A hollow joint drive needs a liner between its cables and its fast rotor. The same piece turns with the output and carries the magnet that reports the output's angle.

From the output face, z = 0:
- it is held in the output flange, bore 7.1, from z = 0 to 15.7;
- the rotor spins round it at up to 5,000 rpm, with a bore of 7.5 from z = 27.4 to 61.1;
- the ring magnet, bore 7.04 and 3 long, sits from z = 62.7 to 65.7;
- the next bracket starts at z = 0 and has a 7.2 hole. The cables mustn't catch where the two bores meet.

A 3.1 lead and a 2.4 lead pass together, after a 5 mm plug. They may pull sideways with 5 N, and the magnet should then move less than 0.05 mm. Its field must not be disturbed. Make 240 a year.

The bores leave room for a 7 mm outside, and the two leads need 5.5 inside. Drawn tube of 7 x 0.5 gives a 6 mm bore, so this is a sawn length of stock with no turning. Common drawn tube may be 0.1 over size, though, and the magnet's bore leaves only 0.04: order precision tube, 7 +0/-0.05 outside.

It is 68.7 long: 65.7 to the far side of the magnet, and 3 that stand out in front, to carry the cables past the joint with the next bracket.

From the bond to the magnet end 50 mm are free. With I = 54 mm⁴, 5 N bend it by 5 x 50³ / (3 x 193,000 x 54) = 0.02 mm. Aluminium of the same size would move 0.055, past the limit. Stainless 304 is also practically non-magnetic when annealed. Cold drawing makes it slightly magnetic, so order the tube annealed after drawing. The rotor keeps 0.25 mm all round.

Both ends are polished, since the leads rub there whenever the joint turns.

CAD program (build123d, mm):

```python
"""Wrist cable tube. Shields the cables from the rotor, and brings the output's angle back to the driver. It is bonded in on a centring mandrel.
In stainless steel, 5 N from the cable move its tip 0.02.
Here z = 0 is the tube's front end, 3 in front of the output face."""

import math
from dataclasses import dataclass
from typing import NamedTuple
from build123d import *

def sin(degrees):
    return math.sin(math.radians(degrees))


def cos(degrees):
    return math.cos(math.radians(degrees))


def polar(radius, degrees):
    return radius * cos(degrees), radius * sin(degrees)


SLIP = 0.02  # play of a bearing's outer ring, a gear's pilot and a dowel's free end
DOWEL_OUT = 3.8  # a dowel stands this far out of each module's output face
HEAD = 4  # a strain wave module's output face stands this far before its bearing


class Bolts(NamedTuple):
    """A bolt circle."""
    thread: float
    pcd: float
    count: int
    start: float = 0

    @property
    def angles(self):
        return [self.start + 360 * k / self.count for k in range(self.count)]

    @property
    def spots(self):
        return [polar(self.pcd / 2, a) for a in self.angles]

    def between(self, d, count):
        """Dowels on the same circle, half way between the screws."""
        return Bolts(d, self.pcd, count, self.start + 180 / self.count)


class Slots(NamedTuple):
    """Radial slots with round ends."""
    width: float
    inner: float  # radii of the ends' centres
    outer: float
    angles: list


class Bearing(NamedTuple):
    bore: float
    od: float
    width: float
    grams: float

    @property
    def size(self):
        return f"{self.bore}x{self.od}x{self.width}"


class Motor(NamedTuple):
    od: float
    stack: float
    length: float  # over the end windings
    gap: float  # the stator's bore
    bore: float  # the rotor's bore
    rim: float
    rated: float
    peak: float
    rpm: float
    grams: tuple  # stator, rotor


class Cup(NamedTuple):
    """A strain wave component set, ordered with a plain large bore for a hollow shaft."""
    size: int
    ratio: int
    od: float
    width: float
    depth: float  # output face to circular spline
    boss: float
    bore: float  # of the boss, H6: it centres the cup
    ring_bolts: Bolts
    boss_bolts: Bolts
    dowel: Bolts
    rated: float
    peak: float
    grams: tuple  # circular spline, flexspline, wave generator
    series: str = "standard"


class Driver(NamedTuple):
    name: str
    od: float
    bore: float
    thickness: float
    room: float  # for the parts on top
    bolts: Bolts
    inlet: tuple  # the bus comes in here, over the board's top
    outlet: tuple  # and goes on from here
    leads: list  # where the motor's leads come up
    lead_hole: float


SMALL_DRIVER = Driver("Small driver", 38, 13, 1.2, 3.1, Bolts(2, 32, 2), (0, 12.1, 2), (0, -16.3, 0), [(0, 16.3)], 4.5)


@dataclass(eq=False)
class Wave:
    """A hollow strain wave module. Its output face is z = 0, and z runs back to the driver."""
    name: str
    od: float
    bearing: Bearing
    gear: Cup
    motor: Motor
    rotor_bearing: Bearing
    tube: float
    ties: Bolts
    mount: Bolts
    output: Bolts
    driver: Driver
    lead: float  # diameter of the bus lead that goes on through it
    disc: float = 1.2  # the clamp disc's thickness

    def __post_init__(self):
        self.race = self.bearing.od + SLIP
        self.flange = (self.bearing.bore + self.bearing.od) // 2 - 2
        self.stepped = self.motor.od < self.gear.od  # then it is mounted by its step, else by its back
        self.tie_z = 2.3 + self.ties.thread
        self.bearing_end = HEAD + self.bearing.width
        self.nose_end = self.bearing_end - 3
        self.cup_z = self.bearing_end + self.disc
        self.ring_z = self.cup_z + self.gear.depth
        self.seam_z = self.ring_z + 3
        self.shield_z = self.ring_z + self.gear.width
        self.front_z = self.shield_z + 1.2  # the rotor's front bearing
        self.plug = self.rotor_bearing.bore - 0.5  # the wave generator's bore
        ring = self.gear.ring_bolts
        self.head_z = self.shield_z + (SHIELD if self.stepped else SHIELD_SEAT)  # where its screws bear; under the windings they lie in pockets
        self.head_pockets = Slots(6.4, ring.pcd / 2 + 3 - ring.thread, self.gear.od / 2 + 1, ring.angles)
        self.coil_z = self.shield_z + ring.thread + 0.5 if self.stepped else round(self.head_z + 0.55 * ring.thread + WINDING_GAP, 1)
        self.stack_z = self.coil_z + (self.motor.length - self.motor.stack) / 2
        self.wall_z = self.coil_z + self.motor.length + 1
        self.rear_z = self.wall_z - 0.6  # the rotor's rear bearing
        self.lip_z = self.rear_z + self.rotor_bearing.width + FLOAT
        self.board_z = self.wall_z + 7.5
        self.mount_z = self.coil_z + 3 if self.stepped else self.board_z + self.driver.thickness + self.driver.room + 1
        self.pilot = self.motor.od + 6 if self.stepped else self.driver.od + 1
        self.dowel = self.gear.dowel  # it pins link, flange and cup together, in place of the sixth screw
        self.dowel_length = round(DOWEL_OUT + self.cup_z + CUP_BOSS)
        self.screws = [spot for k, spot in enumerate(self.output.spots) if k != 3]
        self.ratio = -self.gear.ratio
        self.rated = min(self.gear.rated, 0.7 * self.motor.rated * self.gear.ratio)
        self.peak = min(self.gear.peak, 0.7 * self.motor.peak * self.gear.ratio)


OUTPUT_MAGNET = 0.2
RING_MAGNET = 3  # height of a strain wave output's magnet, whose chip stands beside its middle
LINER = 3  # the cable tube stands this far out, and lines the hole in the next bracket
CUP_BOSS = 3  # thickness of a flexspline's boss
SHIELD = 1.4  # the wall between strain wave gear and motor
SHIELD_SEAT = 0.8
WINDING_GAP = 1.2  # from the end windings to a screw's head
FLOAT = 0.7  # room for the wave washer behind a strain wave rotor; the parts' tolerances make it 0.45 to 0.95
MOTOR_40 = Motor(40, 8, 15.2, 25.5, 17, 1.5, 0.1, 0.28, 5000, (61, 22))
CUP_11 = Cup(11, 100, 40, 5, 17.2, 17.5, 8.7, Bolts(2.5, 35, 6), Bolts(2.5, 13, 6, 30), Bolts(2, 14.5, 1, 180), 5, 11, (25, 10, 15))
WRIST = Wave("Wrist", 50, Bearing(20, 36, 8, 40), CUP_11, MOTOR_40, Bearing(10, 15, 4, 2), 7,
             Bolts(2.5, 45, 4), Bolts(2.5, 45, 4, 45), Bolts(2.5, 14.5, 6), SMALL_DRIVER, 3.1)  # also forearm twist and neck


def turned(*corners):
    """Revolves a section of (diameter, z) or (diameter, z, chamfer) about Z."""
    points = [Vector(c[0] / 2, 0, c[1]) for c in corners]
    section = []
    for k, (c, p) in enumerate(zip(corners, points)):
        section += [p + (q - p).normalized() * c[2] for q in (points[k - 1], points[(k + 1) % len(points)])] if len(c) > 2 else [p]
    revolve(Face(Wire.make_polygon(section)), Axis.Z)


def sleeve(bore, od, a, b, *chamfer):
    turned((bore, a), (od, a, *chamfer), (od, b, *chamfer), (bore, b))


m = WRIST
bore = m.tube - 1
od = m.tube
length = round(LINER + m.board_z + OUTPUT_MAGNET + RING_MAGNET, 1)

with BuildPart() as ring:
    sleeve(bore, od, 0, length)

result = ring.part
```
